Design the right-hand upright of a cupboard's face frame. Two doors hang on it. Datums: foot, front face, inner edge.

- Two rails, 22 thick, enter 8 mm, one from 765 to 845 high, the other from 1,850 to the top at 1,990. Their 6 mm edge beads, with 2 mm quirks, are mitred at 45 degrees. Tenons 8 thick and 56 wide, with rounded edges that run out toward the root, reach 44 in at heights 805 and 1,920, 11 behind the front.
- The cupboard's side is 20 thick. Its outer face is at 115 and its front edge 16 behind the front.
- Butt hinges, 75 x 40 x 1.5 with 6.5 knuckles, centre at 162.5, 632.5, 977.5 and 1,717.5. Pins lie 3.25 in front and 1.25 into the opening. Each leaf has three 3.5 x 20 screws, 11.8 from the pin, one at the leaf's middle and one 28 to either side.

A door pulls its top hinge with up to 25 N. Yearly: 120.

The stile is planed pine, 1,990 x 115 x 22, cut on the router from its inner edge, back and front.

Both front edges carry the rails' 6 mm bead and 2 mm quirk. Where a rail enters, a seat 8 deep with 45 degree ends lets the beads meet in a mitre. Behind it is a mortise 8.2 wide and 56.2 long. It is 46 deep, so the tenon's tip has 2 mm to spare, and 69 mm of stile remains beyond it. The mouth is longer, 70.6, down to 14 deep, because the tenon's rounded edges run out there.

Each hinge leaf sits in a recess 2 deep, which is the knuckle's radius less the pin's 1.25 offset. The recess is open at the front and has 0.3 of play at each end of the leaf, so the screws take the door's weight as well as the pull. Three 2.4 mm pilots go in each.

At the back, a rebate 20.5 x 6 takes the side, with 0.5 of play, and hides the joint from the front.

CAD program (CadQuery, mm):

```python
"""Frame stile right. It lies on its back: x runs up from the foot, the back is z = 0 and the front z = 22.
The inner edge is y = 0, with the finished stile's wood toward -y."""

import cadquery as cq

HEIGHT = 1990
BOARD = 20  # sides, top, divider and bottom
BOTTOM_Z, DIVIDER_Z = 30, 845  # upper faces
FIT, SLIP = 0.2, 0.5  # play in a glued joint, and where wood slides or spans other joints
RELIEF = 3.2  # the cutter's radius, left in an inside corner or run out past it
FRAME, STILE = 22, 115
TOP_RAIL, MID_RAIL = 140, 80
BEAD, QUIRK = 6, 2
MITRE = BEAD + QUIRK  # the rails are let in this far, so that the beads meet at 45 degrees
LAP = 6  # the sides stand in a rebate in the stiles
TENON = 8
MORTISE_DEEP = 46
FRAME_TENON_W, MOUTH = 56, 6  # a longer mouth in the mortise takes the tenon's root
GAP = 2.5
HINGE_L = 75
HINGE_W = 40
KNUCKLE = 6.5
HINGE_HOLES = [(11.8, y) for y in (-28, 0, 28)]  # from the pin, along the pin
HINGE_IN = 130  # from the door's ends
RECESS_PLAY, RECESS_R = 0.3, 1.6
HINGE_PILOT = 2.4
PILOT_DEEP = 19
RAIL_SEATS = (DIVIDER_Z - MID_RAIL, DIVIDER_Z), (HEIGHT - TOP_RAIL, HEIGHT + MITRE)
FRAME_MORTISES = (DIVIDER_Z - MID_RAIL / 2, HEIGHT - TOP_RAIL / 2)
SLOT = TENON + FIT
MOUTH_L = FRAME_TENON_W + 2 * RELIEF + SLOT
RECESS = (KNUCKLE - GAP) / 2
RECESS_L, RECESS_W = HINGE_L + 2 * RECESS_PLAY, (HINGE_W - KNUCKLE) / 2 + RECESS_PLAY
PIN_Y = -KNUCKLE / 2
# foot, height
UPPER = (DIVIDER_Z + GAP, HEIGHT - TOP_RAIL - DIVIDER_Z - 2 * GAP)
LOWER = (BOTTOM_Z + GAP, DIVIDER_Z - MID_RAIL - BOTTOM_Z - 2 * GAP)
DOORS = (UPPER, LOWER)


def hinge_heights(height):
    return HINGE_IN, height - HINGE_IN


def hinge_seat():
    """The room for one leaf and its pilot holes, in an edge at y = 0 that has the wood toward +y."""
    pilots = (
        cq.Workplane("XZ")
        .pushPoints([(along, FRAME - out - PIN_Y) for out, along in HINGE_HOLES])
        .circle(HINGE_PILOT / 2)
        .extrude(-RECESS - PILOT_DEEP - 1)
    )
    return (
        cq.Workplane("XZ", origin=(0, 0, FRAME))
        .rect(RECESS_L, 2 * RECESS_W)
        .extrude(-RECESS)
        .edges("|Y")
        .fillet(RECESS_R)
        .union(pilots)
    )


def frame_stile():
    """Its inner edge lies on y = 0."""
    shoulder = FRAME - BEAD / 2
    rebate = STILE - BOARD - SLIP
    stile = (
        cq.Workplane("YZ")
        .moveTo(0, 0)
        .lineTo(rebate, 0)
        .lineTo(rebate, LAP)
        .lineTo(STILE, LAP)
        .lineTo(STILE, shoulder)
        .threePointArc((STILE - BEAD / 2, FRAME), (STILE - BEAD, shoulder))
        .lineTo(STILE - MITRE, shoulder)
        .lineTo(STILE - MITRE, FRAME)
        .lineTo(MITRE, FRAME)
        .lineTo(MITRE, shoulder)
        .lineTo(BEAD, shoulder)
        .threePointArc((BEAD / 2, FRAME), (0, shoulder))
        .close()
        .extrude(HEIGHT)
    )
    # mitred seats for the rails; the top one runs out at the end
    for low, high in RAIL_SEATS:
        stile = stile.cut(
            cq.Workplane("XY")
            .polyline([(low, 0), (high, 0), (high - MITRE, MITRE), (low + MITRE, MITRE)])
            .close()
            .extrude(FRAME)
        )
    for long, deep in (MOUTH_L, MITRE + MOUTH), (FRAME_TENON_W + FIT, MORTISE_DEEP):
        stile = stile.cut(
            cq.Workplane("XZ")
            .pushPoints([(z, FRAME / 2) for z in FRAME_MORTISES])
            .slot2D(long, SLOT)
            .extrude(-deep)
        )
    return stile


stile = frame_stile()
for foot, height in DOORS:
    for z in hinge_heights(height):
        stile = stile.cut(hinge_seat().translate((foot + z, 0, 0)))

result = stile.mirror("XZ")
```
